With this part the thumb locks a pair of pruning shears shut, by sliding it 5 mm forward. It rides in a slot through two walls of the lower handle, whose outer faces lie 6 mm, and inner faces 2.8 to 2.9 mm, either side of the middle. With x measured back from the handle's hinge and y toward the palm, the slot runs from x = 48.8 to 67.5 and from y = 5.7 to 9.9; in the far wall a 0.6 mm ridge stands on its lower side at x = 60.2. In the locked position the heel of the blade's tail, 3 mm thick, lies under the slot's front 3.5 mm, up to y = 5.9 to 6.15, and a spring presses it upward with about 20 N. The near face is free for the thumb between y = 1.5 and 14. It must stay on or off by itself, with gritty, wet hands, and go in without tools. Quantity: 100,000 a year.

Spring legs, a sliding face and a thumb pad in one cheap piece point to moulded acetal, which bends well and slides without grease. Moulded on its side, it needs no slides in the tool.

The post at the front is 3.6 mm long and holds the heel down. Its underside slopes 4 degrees, too little for the heel to push it back against friction. Post and rear guide ride on the slot's upper side, where the heel and the detent leg press them.

The snap leg is 2 mm thick with a 0.7 mm barb that catches behind the far wall. The slot leaves it room to bend during fitting.

The detent leg tapers from 2.4 to 1.3 mm, which spreads the bending, and its round nose rides over the ridge by about 0.6 mm. That takes an estimated 4 to 6 N, easy for a thumb.

The pad is 24.5 × 11.4 mm, higher at the front, with 18 ribs across the push.

The part in CadQuery (millimetres):

```python
"""Lock slider."""

from math import cos, radians, sin, tan
import cadquery as cq

DRAFT = 2
RAIL_HALF = 6
CHANNEL_HALF = 2.6
PAD = [(43, 0, 0.6, 0.8, 5), (67.5, 0, 0.6, 0.5), (67.5, 2.7, 1.2, 1, 5), (57, 2.7, 25, 0.6, 1.5), (48, 4.8, 8, 0.6, 1.5), (43, 4.3, 1.5, 1, 5)]
PAD_WIDE = 11.4
RIB_FROM = 45.5
RIB_PITCH = 1.2
RIBS = 18
LOCK_AT, POST_LONG, POST_WIDE, PLAY, LOCK_SLOT = cq.Vector(48.8, 7.9), 3.6, 4, 0.15, 4.2
RAMP = 4
SNAP, DETENT, GUIDE = (53.4, 2.2), (56.6, 3), (60.6, 1.9)  # front face and length of each
LEG_THICK, FOOT, FOOT_HIGH, BARB, BARB_LONG = 2, 0.6, 1.5, 0.7, 2.2  # the snap leg touches the slot with its foot only
DETENT_ROOT, DETENT_TIP, NOSE_R = 2.4, 1.3, 0.9  # a tapered leg, with a round nose at its end


def loop(corners, radii):
    """A closed wire with rounded corners."""
    arcs = []
    for k, (b, r) in enumerate(zip(corners, radii)):
        u, v = (b - corners[k - 1]).normalized(), (corners[(k + 1) % len(corners)] - b).normalized()
        reach = r * tan(u.getAngle(v) / 2)
        arcs.append(cq.Edge.makeTangentArc(b - u * reach, u, b + v * reach))
    return cq.Wire.assembleEdges(
        [edge for a, b in zip(arcs, arcs[1:] + arcs[:1]) for edge in (a, cq.Edge.makeLine(a.endPoint(), b.startPoint()))]
    )


def cushion(outline, half):
    """A moulded body: the outline, drafted both ways from the parting, with edges whose radius changes from corner to corner."""
    points = [cq.Vector(*row[:2]) for row in outline]

    def level(rise, angle):
        corners, radii = [], []
        for k, row in enumerate(outline):
            corner, edge, depth = row[2], row[3], row[-1]
            u, v = (points[k] - points[k - 1]).normalized(), (points[(k + 1) % len(points)] - points[k]).normalized()
            z = rise * (half - depth * (1 - sin(radians(angle))))
            inset = z * tan(radians(DRAFT)) + edge * (1 - cos(radians(angle)))
            inward = cq.Vector(-(u.y + v.y), u.x + v.x)
            corners.append(points[k] + inward * (inset / (1 + u.dot(v))) + cq.Vector(0, 0, z))
            radii.append(max(corner - inset, 0.3) if u.cross(v).z > 0 else corner)
        return loop(corners, radii)

    rounds = [level(1, angle) for angle in (0, 22.5, 45, 67.5, 90)]
    # the lofts stay open, as the wire between them is not flat
    faces = [
        *cq.Solid.makeLoft([level(0, 0), rounds[0]], True).Faces(),
        *cq.Solid.makeLoft(rounds).Faces(),
        cq.Face.makeFromWires(rounds[-1]),
    ]
    return cq.Solid.makeSolid(cq.Shell.makeShell(faces + [face.mirror("XY") for face in faces])).fix()


def ramp(x):
    """The point of the post's underside, x behind its front."""
    return LOCK_AT + cq.Vector(x, (POST_LONG - x) * tan(radians(RAMP)) - POST_WIDE / 2)


floor, upper = RAIL_HALF + PLAY, POST_WIDE / 2
root, tip, end, back = floor + 1, -floor - BARB_LONG, -RAIL_HALF, upper - FOOT - LEG_THICK
face = upper - LOCK_SLOT + NOSE_R
legs = {SNAP: [(back, root), (back, tip), (upper - FOOT, tip), (upper + BARB, -floor - 0.5), (upper + BARB, -floor), (upper, -floor),
               (upper, FOOT_HIGH - floor), (upper - FOOT, FOOT_HIGH + FOOT - floor), (upper - FOOT, root)],
        DETENT: [(face, root), (face, end), (face + DETENT_TIP, end), (face + DETENT_ROOT, floor), (face + DETENT_ROOT, root)],
        GUIDE: [(-upper, root), (-upper, CHANNEL_HALF), (face, -CHANNEL_HALF), (face, end), (upper, end), (upper, root)]}

pad = cushion(PAD, PAD_WIDE / 2).rotate((0, 0, 0), (1, 0, 0), 90).translate((0, LOCK_AT.y, floor))
slider = cq.Workplane(obj=pad)

tops = []
for k in range(RIBS):
    x, y = RIB_FROM + k * RIB_PITCH, LOCK_AT.y + 0.1
    inside = cq.Edge.makeLine(cq.Vector(x, y, root), cq.Vector(x, y, 20)).intersect(pad)
    tops.append((x, LOCK_AT.y, max(vertex.Z for vertex in inside.Vertices()) - 0.15))
reach = PAD_WIDE / 2 - 1
rib = (
    cq.Workplane("XY")
    .polyline([(0, -reach), (0.3, -reach), (0.45, 0), (0.3, reach), (0, reach)])
    .close()
    .revolve(360, (0, 0, 0), (0, 1, 0))
    .val()
)
slider = slider.union(cq.Workplane("XY").pushPoints(tops).eachpoint(lambda place: rib.moved(place)))

post = (
    cq.Workplane("XY", origin=(0, 0, end))
    .polyline([ramp(0), ramp(POST_LONG), LOCK_AT + cq.Vector(POST_LONG, upper), LOCK_AT + cq.Vector(0, upper)])
    .close()
    .extrude(root - end)
)
slider = slider.union(post)
for (x, length), profile in legs.items():
    slider = slider.union(cq.Workplane("YZ", origin=(x, LOCK_AT.y, 0)).polyline(profile).close().extrude(length))
nose = cq.Workplane("XY", origin=(DETENT[0] + DETENT[1] / 2, LOCK_AT.y + face, end)).circle(NOSE_R).extrude(FOOT_HIGH)

result = slider.union(nose)
```
